Cables lie coiled inside a robot's cast-iron base, which is open underneath; this piece shuts the opening and carries them, pressing on it with up to 50 N. The opening is the outline drawn round two circles: radius 174 mm at the datum, and radius 130 mm centred 110 mm behind it. The iron round it is flat. The base stands on a steel plate whose own hole is 30 mm larger all round, and a fitter works up through that hole once the cables are in. Powder dust must stay out, and the piece must be earthed to the base. Build rate is 200 a year.

Flat sheet is enough here. Under 50 N in the middle of the wide end, 2 mm steel sags a few tenths of a millimetre.

The edge laps the iron by 22 mm. That gives room for a row of M6 screws in the middle of the lap and still leaves 8 mm to the edge of the hole in the plate below, so the cover passes through it. Nine screws hold it: six round the large end and three round the small one. The straight flanks between have none, so the cover is bedded in sealant to keep the dust out.

I take galvanised sheet and leave it unpainted. The bare zinc under the screw heads earths the cover, and no separate lead is needed. Laser cutting makes outline and holes in one go, with nothing to bend.

The model, in build123d:

```python
"""Base cover."""

import math
from build123d import *

def polar(r, angle, about=(0, 0)):
    return (about[0] + r * math.cos(math.radians(angle)), about[1] + r * math.sin(math.radians(angle)))


CLEAR = {3: 3.4, 4: 4.5, 5: 5.5, 6: 6.6, 8: 9, 10: 11, 12: 13.5, 16: 17.5, 20: 22}
DRUM_ROOM = 348
MOUTH, COVER_LAP, COVER_SHEET = [(0, 0, DRUM_ROOM / 2), (0, -110, 130)], 22, 2  # a cover shuts the base from below and carries the loop of cables
COVER_SCREWS = [polar(r + COVER_LAP / 2, a, (x, y)) for (x, y, r), angles in zip(MOUTH, (range(-20, 201, 44), range(-135, -44, 45))) for a in angles]


def belt(wheels):
    """The outline that runs anticlockwise round circles (x, y, r), and hollow past those with r < 0."""
    spans = []
    for (x0, y0, r0), (x1, y1, r1) in zip(wheels, wheels[1:] + wheels[:1]):
        way = math.atan2(y1 - y0, x1 - x0) + math.asin((r0 - r1) / math.hypot(x1 - x0, y1 - y0))
        along, out = Vector(math.cos(way), math.sin(way)), Vector(math.sin(way), -math.cos(way))
        spans.append((Vector(x0, y0) + out * r0, Vector(x1, y1) + out * r1, along))
    edges = []
    for (start, end, along), (after, _, _) in zip(spans, spans[1:] + spans[:1]):
        edges += [Edge.make_line(start, end), Edge.make_tangent_arc(end, along, after)]
    return Face(Wire(edges))


def mouth(margin=0):
    return belt([(x, y, r + margin) for x, y, r in MOUTH])


outline = mouth(COVER_LAP)
thickness = COVER_SHEET
holes = [(COVER_SCREWS, CLEAR[6])]
openings = ()

with BuildPart() as flat:
    with BuildSketch():
        add(outline)
        for opening in openings:
            add(opening, mode=Mode.SUBTRACT)
        for points, d in holes:
            with Locations(*points):
                Circle(d / 2, mode=Mode.SUBTRACT)
    extrude(amount=thickness)

result = flat.part
```
